Each lamp has three round pivot knuckles, 22 mm across, that are open at one end so that the joint can be assembled and its wires drawn through. This part closes the opening, and 12,000 are needed a year. Measured from the knuckle's end face, the opening is threaded M14 × 1 for 3.6 mm, then continues as a 13 mm chamber where insulated leads turn. The closure must sit flush, match the polished bright knuckle, and come out for service with an ordinary screwdriver. It carries no load.

With no load to carry, the cap only has to fill the thread and look like part of the knuckle. It is a disc turned from C360 brass bar, polished and chromed, with an M14 × 1 thread on its rim.

At 3.5 mm thick it sits flush in the 3.6 mm thread with 0.1 mm to spare behind it. The thread's end is no exact stop: the chamfered inner edge is 12.6 mm across and can enter the 13 mm chamber, which lets the face sink 0.3 mm. So the cap is turned in until it is flush and held there with removable thread locker, which a screwdriver can still break loose. A 0.7 mm chamfer on the inner edge starts the fine thread without crossing it. The outer edge is broken by only 0.3 mm, so the joint line with the knuckle stays thin.

A slot 1.5 mm wide and 1 mm deep runs right across the face for the screwdriver. It leaves 2.5 mm of solid metal beneath, and the inner face stays plain towards the leads.

The part in CadQuery (millimetres):

```python
"""Wide cap."""

import cadquery as cq

LEAD_IN = 0.7  # chamfer at the start of a thread
EDGE = 0.3  # broken edges
WIDE_CAP_THREAD = 14
CAP_H, CAP_SLOT_W, CAP_SLOT_DEPTH = 3.5, 1.5, 1

d = WIDE_CAP_THREAD

result = (
    cq.Workplane("XY")
    .circle(d / 2)
    .extrude(-CAP_H)
    .faces("<Z")
    .edges()
    .chamfer(LEAD_IN)
    .faces(">Z")
    .edges()
    .chamfer(EDGE)
    .cut(cq.Workplane("XY").box(d + 1, CAP_SLOT_W, 2 * CAP_SLOT_DEPTH))
)
```
